We need the robot's lower cover for both sides and the rear, from about 50 mm above the floor up to the slot its laser scanners look through. Datum: the floor midway between the drive wheels, x rearward, y right, z up.
- Scan plane: z = 200.
- Castors swivel about (±305, ±192) and sweep 102 mm radius, up to z = 125.
- Chassis plate: top at z = 167.7, fixing points (−165, 95 and 235; ±256) and (398, ±100). A box 444 mm wide rises from it to x = 372.
- Scanner head: 89 mm across, down to z = 169, at (375.7, 225.7).
- Seven screws above are driven from below: (29, ±276), (319, −259), (411, −155), (422, 156), (−195, 279), (−202, −287).
- Rear face, z = 149: 22 mm inlet at y = −184, 18 mm sensor at y = 0.

Steel stays behind the rim take 500 N kicks. It meets disinfectant and UV-C, and goes on after the castors. 300 a year.

At 300 a year one vacuum-forming tool pays and an injection mould does not. The skirt is formed from 4.76 mm ASA to a nominal 3 mm wall, with 3° draft, and painted against UV-C.

The top turns in as a ledge at z = 180, 20 mm below the scan plane. It stiffens the wall, and its underside lies 9.3 mm above the chassis plate, which leaves room for glued bosses. The front is open, so the skirt slides on from the rear past the box.

The sides end in an arch. At the foot they stop at x = −178, 25 mm behind the front castors' sweep. Beside the rear castors about 5 mm remain; the rear corners have 95 mm radius.

A 92 mm cut gives the scanner's head 1.5 mm all round. Seven 9 mm holes let a driver through. Inlet and sensor get 22.5 and 18.5 mm holes.

The part in FreeCAD (millimetres):

```python
"""Skirt."""

import math
import FreeCAD as App
import Part
from FreeCAD import Vector

WALL, DRAFT = 3, 3
LEAN = math.tan(math.radians(DRAFT))
SKIRT_Z = 54
SLOT_Z = 180
HOOD_Z = 210
SKIRT_X = 445
HOOD_X = 428
FAIRING_X = -420
SKIRT_PLAN = [(SKIRT_X, -295, 95), (SKIRT_X, 295, 95), (-100, 325, 3000), (-330, 325, 30), (-330, -325, 30), (-100, -325, 3000)]
SKIRT_ARCH = [(-255, 30, 0), (-178, 30, 0), (-178, 142, 45), (-228, 172, 10), (-228, 200, 0), (-255, 200, 0)]
LEDGE_X, LEDGE_Y = 380, 230  # inner edge of the slot's floor
LEDGE_PLAN = [(LEDGE_X, -LEDGE_Y, 40), (LEDGE_X, LEDGE_Y, 40), (-260, LEDGE_Y, 0), (-260, -LEDGE_Y, 0)]
HOOD_PLAN = [(HOOD_X, -270, 40), (HOOD_X, 270, 40), (-200, 306, 30), (-200, -306, 30)]
REAR_POD_PLAN = [(425, -200, 20), (444, 291, 62), (150, 276, 20), (150, -200, 20)]
FAIRING_PLAN = [(292, -256, 245), (292, 256, 245), (-90, 301, 1000), (FAIRING_X, 287, 205), (FAIRING_X, -287, 205), (-90, -301, 1000)]
FRONT_POD_PLAN = [(-60, -292, 20), (-60, -20, 20), (-405, -20, 20), (-514, -331, 62)]
PANEL_HOLE, SONAR_HOLE = 22.5, 18.5  # IEC 60947-5-1 hole for 22 mm buttons; M18 sensor
BLOCK_SCREW = 14
ACCESS_D = 9
SHEET_T = 3.04
BAY_X = 372
BAY_Y = 222
BAY_CORNER = 69
SOFFIT_Z = 211
SCANNER_BACK = 54
SCANNER_XY = (BAY_X - BAY_CORNER / 2 + SCANNER_BACK / math.sqrt(2), BAY_Y - BAY_CORNER / 2 + SCANNER_BACK / math.sqrt(2))
SCANNER_CUT_R = 46
UP = Vector(0, 0, 1)


def outline(corners, z=0.0, inset=0.0):
    """A wire at height z from anticlockwise corners (u, v, radius), with its sides moved in by inset."""
    bends = []
    for before, here, after in zip(corners[-1:] + corners[:-1], corners, corners[1:] + corners[:1]):
        point = Vector(here[0], here[1], z)
        come = (point - Vector(before[0], before[1], z)).normalize()
        go = (Vector(after[0], after[1], z) - point).normalize()
        turn = math.atan2(come.cross(go).z, come.dot(go))
        inward = UP.cross(come + go).normalize()
        point = point + inward * (inset / math.cos(turn / 2))
        radius = here[2] and here[2] - math.copysign(1, turn) * inset
        reach = radius * abs(math.tan(turn / 2))
        crown = None
        if radius:
            crown = point + inward * math.copysign(radius / math.cos(turn / 2) - radius, turn)
        bends.append((point - come * reach, crown, point + go * reach))
    edges = []
    for (start, crown, end), following in zip(bends, bends[1:] + bends[:1]):
        if crown is not None:
            edges.append(Part.Arc(start, crown, end).toShape())
        if (following[0] - end).Length > 1e-6:
            edges.append(Part.LineSegment(end, following[0]).toShape())
    return Part.Wire(edges)


def bore(d, depth, point, normal=UP):
    return Part.makeCylinder(d / 2, depth, point, normal * -1)


def on_wall(plan, side, foot, z, x=None, y=None):
    """The point and normal on a drafted cover's outside, on the side that starts at that corner of its plan."""
    a = Vector(plan[side][0], plan[side][1], 0)
    b = Vector(plan[(side + 1) % len(plan)][0], plan[(side + 1) % len(plan)][1], 0)
    out = (b - a).normalize().cross(UP)
    point = a + (b - a) * ((x - a.x) / (b.x - a.x) if y is None else (y - a.y) / (b.y - a.y))
    return point - out * ((z - foot) * LEAN) + UP * z, (out + UP * LEAN).normalize()


def block_at(plan, side, **where):
    """A fixing block stands on the soffit against the cover's inside."""
    point, normal = on_wall(plan, side, HOOD_Z, SOFFIT_Z + SHEET_T, **where)
    out = Vector(normal.x, normal.y, 0).normalize()
    return point - out * (WALL + BLOCK_SCREW)


HOOD_BLOCKS = [block_at(HOOD_PLAN, 3, x=30), block_at(HOOD_PLAN, 3, x=320), block_at(HOOD_PLAN, 1, x=30), block_at(HOOD_PLAN, 0, y=-155), block_at(REAR_POD_PLAN, 0, y=155)]
FAIRING_BLOCKS = [block_at(FAIRING_PLAN, 2, x=-196), block_at(FRONT_POD_PLAN, 2, y=-200), block_at(FRONT_POD_PLAN, 3, x=-200)]
COVER_SCREWS = [(at.x, at.y) for at in HOOD_BLOCKS + FAIRING_BLOCKS]
ACCESS_AT = [Vector(x, y, SLOT_Z) for x, y in COVER_SCREWS if x > SKIRT_ARCH[3][0]]
INLET_AT = on_wall(SKIRT_PLAN, 0, SKIRT_Z, 149, y=-184)
SONAR_AT = on_wall(SKIRT_PLAN, 0, SKIRT_Z, 149, y=0)


def drafted(plan, foot, top, edge, inset, below):
    """A body that leans in from its plan at the height foot, with a rounded top edge."""
    sections = [outline(plan, z, inset + (z - foot) * LEAN) for z in (foot - below, top - inset)]
    body = Part.makeLoft(sections, True, True)
    rim = [e for e in body.Edges if e.CenterOfMass.z > top - inset - 0.01]
    return body.makeFillet(edge - inset, rim)


def skirt_body(inset=0, below=0):
    return drafted(SKIRT_PLAN, SKIRT_Z, SLOT_Z, 9, inset, below)


skirt = skirt_body().cut(skirt_body(WALL, 5))

# side view (x, z, radius) through the whole width
arch = Part.Face(outline(SKIRT_ARCH))
arch.rotate(Vector(0, 0, 0), Vector(1, 0, 0), 90)
arch.translate(Vector(0, 400, 0))
skirt = skirt.cut(arch.extrude(Vector(0, -800, 0)))
skirt = skirt.cut(Part.makeBox(200, 800, 200, Vector(SKIRT_ARCH[0][0] + 1 - 200, -400, 0)))

skirt = skirt.cut(Part.Face(outline(LEDGE_PLAN, SLOT_Z - 10)).extrude(Vector(0, 0, 20)))
skirt = skirt.cut(bore(2 * SCANNER_CUT_R, 10, Vector(SCANNER_XY[0], SCANNER_XY[1], SLOT_Z + 1)))
for point in ACCESS_AT:  # a driver reaches the covers' screws from below
    skirt = skirt.cut(bore(ACCESS_D, WALL, point))
for d, (point, normal) in ((PANEL_HOLE, INLET_AT), (SONAR_HOLE, SONAR_AT)):
    skirt = skirt.cut(bore(d, 10, point + normal, normal))

result = skirt
Part.show(result)
```
